A 170 g battery is strapped to the flat top deck of a racing drone and must not slide in hard turns or rest on screw heads.

Datum: deck centre, x forward.
- Straps pass through slots whose inner edges are at y ±14.15, from x -62 to -32 and from -23 to 18.
- Two screw heads, 5.7 mm across and 1.65 mm high, stand at (-27.5, ±15.25).
- A camera mount occupies the deck ahead of x 23 outside y ±11. At the tail, a cap with a recess 2 mm deep and 23.4 mm wide covers the deck as far forward as x -64; its recess ends at x -69.8.
- The deck's windows, supplied as an outline, lie within x -51 to 22 and y ±8.2, with two slots behind them at y ±5 and three more windows ahead, the first two of which begin at x 23.8. Keep them open.
- The battery presses with up to 9.4 N.
- Sun and dust; 3,000 yearly.

Grip and a level seat are the two needs. Rubber gives the grip, and EPDM stands sun and weather. A 2 mm sheet lifts the battery clear of the 1.65 mm screw heads and still fits the tail cap's recess. Cut-outs of 6.4 mm diameter leave the heads free.

The part is flat, so it is die-cut from self-adhesive sheet, and one stroke makes the outline and all windows. The adhesive stops the pad creeping under the battery.

It is 93 mm long, from x 23.5 to -69.5, and up to 28.4 mm wide, which takes it out to the strap slots. The front narrows to 15 mm between the feet of the camera mount. The rear tapers to 22 mm and slips under the cap, which keeps that end from peeling. Its windows repeat the deck's, so the pad adds hardly any rubber where there is nothing to stick to. The front edge stops at x 23.5 because two more deck windows begin at x 23.8; a pad that ran on to x 25 would cover about 1 mm of them.

The model, in CadQuery:

```python
"""Battery pad."""

from math import tan
import cadquery as cq

PAD_T = 2
STACK = 30.5
HALF = STACK / 2
MID_X = 27.5
HEAD_ROOM = 6.4
CUT_R = 0.9
PAD_END = -69.5


def outline(corners):
    """A closed outline of corners (x, y, radius), begun on the x axis at the front edge."""
    points = [cq.Vector(x, y) for x, y, _ in corners]
    sketch = cq.Workplane("XY").moveTo(corners[0][0], 0)
    for before, point, after, corner in zip(points[-1:] + points, points, points[1:] + points[:1], corners):
        way_in, way_out = (point - before).normalized(), (after - point).normalized()
        reach = corner[2] * tan(way_in.getAngle(way_out) / 2)
        start, end = point - way_in * reach, point + way_out * reach
        sketch = sketch.lineTo(start.x, start.y).tangentArcPoint((end.x, end.y), relative=False)
    return sketch.close()


def flipped(corners):
    """The mirror image across the x axis, in the order that continues the outline."""
    return [(x, -y, *r) for x, y, *r in reversed(corners)]


def both_sides(corners):
    return corners + flipped(corners)


MIDDLE_WINDOWS = [(-50.8, 5.2, -42.6), (-34.3, 6.4, -24.2), (-16.2, 5.2, -8), (3.2, 5.2, -4.6), (14, 5.2, 22)]  # base x, half base, tip x
SIDE_WINDOWS = [[(-47.4, 6.6), (-36.6, 8.2), (-38.2, 1)], [(-29.8, 8.1), (-18.7, 8.1), (-20.3, 1.8)],
                [(-13.4, 8), (0.6, 8), (-6.4, 2.2)], [(5.6, 8.2), (16.6, 7.8), (7.4, 1.6)]]
VENT_Y, VENT_X, VENT_W = 5, (-66, -53.3), 2.4

pad = outline(
    both_sides([(23.5, 7.5, 4), (18, 14.2, 12), (-32, 14.2, 200), (PAD_END, 11, 2)])  # the front edge stops short of the deck's next windows
).extrude(PAD_T)

pad = pad.cut(
    cq.Workplane("XY")
    .pushPoints([(-MID_X, HALF), (-MID_X, -HALF)])
    .circle(HEAD_ROOM / 2)
    .extrude(PAD_T)
)

# Rounded triangles on the centre line and to both sides of it
triangles = [[(x, half), (x, -half), (tip, 0)] for x, half, tip in MIDDLE_WINDOWS]
triangles += SIDE_WINDOWS + [flipped(t) for t in SIDE_WINDOWS]
for triangle in triangles:
    window = cq.Workplane("XY").polyline(triangle).close().extrude(PAD_T).edges("|Z").fillet(CUT_R)
    pad = pad.cut(window)

# Lengthwise slots on both sides of the centre line
vent_mid = sum(VENT_X) / 2
pad = pad.cut(
    cq.Workplane("XY")
    .pushPoints([(vent_mid, -VENT_Y), (vent_mid, VENT_Y)])
    .slot2D(VENT_X[1] - VENT_X[0], VENT_W)
    .extrude(PAD_T)
)

result = pad
```
